- Sheds water from a wiper shaft where it passes the car's cowl.
- The shaft has a plain stem, 16 mm in diameter and 19 mm long. A 24 mm flange lies below it, and the stem narrows above toward the wiper arm.
- It must stay on the stem by itself while the shaft swings 78 degrees, up to 65 times a minute.
- It is pushed on by hand over the stem's narrow end, as the last piece on the shaft.
- Exposed to rain, salt, ozone and sun, from -40 to 85 °C.
- 100,000 a year, two in each linkage.

Nothing loads this ring but its own grip, so it is a plain sleeve of EPDM, which stands ozone and weather. The bore is 15.2 mm. On the 16 mm stem it stretches by 0.8 mm, or 5 per cent, and that holds it without a groove or glue.

It is 15 mm long, so it sits on the flange and leaves 4 mm of the stem free below the taper. The wall is 1.6 mm at the foot and 1.4 mm at the top, thin enough to stretch by hand.

It is compression moulded and parted at the lower face. The outside therefore narrows from 18.4 to 18 mm toward the top and leaves the mould freely. The upper outer edge is rounded by 0.6 mm.

CAD program (FreeCAD, mm):

```python
"""Collar."""

import FreeCAD as App
import Part
from FreeCAD import Vector

STEM_D = 16
COLLAR_D, COLLAR_L, COLLAR_STRETCH = 18, 15, 0.8

bore, outer = (STEM_D - COLLAR_STRETCH) / 2, COLLAR_D / 2
collar = Part.makeCone(outer + 0.2, outer, COLLAR_L)
top_rim = [e for e in collar.Edges if e.BoundBox.ZMin > COLLAR_L / 2]
collar = collar.makeFillet(0.6, top_rim)
collar = collar.cut(Part.makeCylinder(bore, COLLAR_L + 2, Vector(0, 0, -1)))

result = collar
Part.show(result)
```
